This peg joins two pieces of a building kit face to face, and a child must be able to push it in with less than 60 N and pull it out again, many times over. Measured from the joint plane, each piece starts at 0.05 mm and has a round hole whose mouth is 7.8 mm wide and 1.5 mm deep, and which then narrows by 0.9 degrees a side to a 7.0 mm waist at 3.5 mm; the hole is usually 9.9 mm long, and another peg may come in from its far side, so only the first 5 mm are free. A robot figure takes 47 of them, which makes 940,000 a year.

The grip must survive many uses, so I choose acetal, which springs back well, and make the peg a tube. Its wall of about 1.1 mm can give a little, where a solid peg would put all the strain into the hole.

The ends follow the hole's taper and are 0.06 mm larger, 7.06 mm at the waist. I expect about 40 N to push one in, to be tested. Because the force depends on hundredths, the mould's steel has to be fitted to about 0.02 mm after the first shots.

Each end reaches 4.8 mm, so two pegs can meet in one hole with 0.4 mm between them. The tips are chamfered over 0.4 mm to find the bore.

A collar, 7.7 mm across and 2.6 mm wide, lies in the two facing mouths. It stops the peg halfway and lets the pieces close fully. At nearly a million a year, moulding is the only sensible process.

The part in build123d (millimetres):

```python
"""Short peg."""

import math
from functools import cache
from build123d import *

PITCH = 10
ROUND_DRAFT = 0.9
LEAN = math.tan(math.radians(ROUND_DRAFT))
BORE = 7
WAIST_DEPTH = 3.5
PEG, PEG_BORE, PEG_REACH, LONG_PEG_REACH = BORE + 0.06, 4.9, 4.8, 6.8
COLLAR, COLLAR_WIDTH = 7.7, 2.6  # lies in two facing mouths
LEAD_IN = 0.4
PIN_LIP, PIN_SLOT, PIN_SLOT_DEPTH = 1.35, 1.6, 6.2
LIP_WIDTH = BORE - 0.1


def turned(*profile):
    """A body of revolution about z through the points (radius, z)."""
    with BuildPart() as body:
        with BuildSketch(Plane.XZ):
            Polygon(*profile, align=None)
        revolve(axis=Axis.Z)
    return body.part


def on_taper(d, depth):
    """The point (radius, depth) on the taper that holes and pegs share; d is reached where a hole's straight waist begins."""
    return d / 2 + (WAIST_DEPTH - depth) * LEAN, depth


def flipped(points, x=1, y=1):
    return [(x * p[0], y * p[1]) for p in points]


def peg_tip(reach):
    """The profile of a hollow peg's end, from its flank round to its bore."""
    flank = on_taper(PEG, reach - LEAD_IN)
    return [flank, (flank[0] - LEAD_IN / 2, reach), (PEG_BORE / 2, reach)]


def peg_end(reach):
    """The profile of an end that is pressed into half a hole."""
    return [(COLLAR / 2, COLLAR_WIDTH / 2), on_taper(PEG, COLLAR_WIDTH / 2), *peg_tip(reach)]


@cache
def split_end():
    """A cut for ends that reach beyond 6.8 mm, on the kit's longer pins. It isn't used here: this peg's ends stay whole."""
    with BuildPart() as cut:
        with BuildSketch():
            Circle(PITCH / 2)
            SlotOverall(COLLAR, LIP_WIDTH, rotation=90, mode=Mode.SUBTRACT)
        extrude(amount=PIN_LIP, both=True)
        Box(PITCH, PIN_SLOT, 2 * PIN_SLOT_DEPTH)
    return cut.part


upper = peg_end(PEG_REACH)
lower = peg_end(PEG_REACH)

top, bottom = upper[-1][1], -lower[-1][1]
with BuildPart() as body:
    add(turned(*upper, (PEG_BORE / 2 - (top - bottom) / 2 * LEAN, (top + bottom) / 2), *flipped(lower[::-1], y=-1)))
    for tip in (top, bottom):
        if abs(tip) > LONG_PEG_REACH:
            add(Pos(0, 0, tip) * split_end(), mode=Mode.SUBTRACT)

result = body.part
```
